A scanning lidar on the roof of a classroom quadcopter must see over the spinning propellers. This piece raises it.

- Lidar: base 40 mm square, 42 g, with an ear on each side; M2.5 holes 46 mm apart on its centre line. Its window starts 21 mm above the base.
- Roof: flat, 1.5 mm plastic, with matching holes.
- Blade tips rise 14 mm above the roof. The window's lower edge should clear them by at least 10 mm.
- A 15 mm grommet hole lies at 32 mm to the side and 44 mm to the rear; its 18 mm flange stays free.
- 300 a year.

Directly on the roof, the window would clear the blades by 21 - 14 = 7 mm, which is too little. A height of 8 mm brings that to 15 mm.

The piece is a plain square frame, 45 mm outside with 4 mm walls. The 37 mm opening leaves the 40 mm base 1.5 mm of support along each edge, and the middle stays empty because nothing rests there. Round lugs on two sides, 6.8 mm across, back up the lidar's ears. Their 2.7 mm holes let one long screw on each side clamp lidar, pedestal and roof together, so the pedestal needs no threads.

The section is the same from bottom to top. It is printed flat in ASA without support, and its outline stays clear of the grommet's flange.

CAD program (CadQuery, mm):

```python
"""Lidar pedestal."""

import cadquery as cq

SIDES = (-1, 1)
CLEAR = {2: 2.2, 2.5: 2.7, 3: 3.2}  # screw: clearance hole, ISO 273 fine
LIDAR_EAR_X = 23
LIDAR_EAR_D = 6
PEDESTAL_W, PEDESTAL_H, PEDESTAL_WALL = 45, 8, 4
LIDAR_SCREWS = [(s * LIDAR_EAR_X, 0) for s in SIDES]

outer = cq.Workplane("XY").rect(PEDESTAL_W, PEDESTAL_W).extrude(PEDESTAL_H).edges("|Z").fillet(3)
inner = (
    cq.Workplane("XY")
    .rect(PEDESTAL_W - 2 * PEDESTAL_WALL, PEDESTAL_W - 2 * PEDESTAL_WALL)
    .extrude(PEDESTAL_H)
    .edges("|Z")
    .fillet(3)
)
ears = cq.Workplane("XY").pushPoints(LIDAR_SCREWS).circle(LIDAR_EAR_D / 2 + 0.4).extrude(PEDESTAL_H)
holes = cq.Workplane("XY").pushPoints(LIDAR_SCREWS).circle(CLEAR[2.5] / 2).extrude(PEDESTAL_H)

result = outer.cut(inner).union(ears).cut(holes)
```
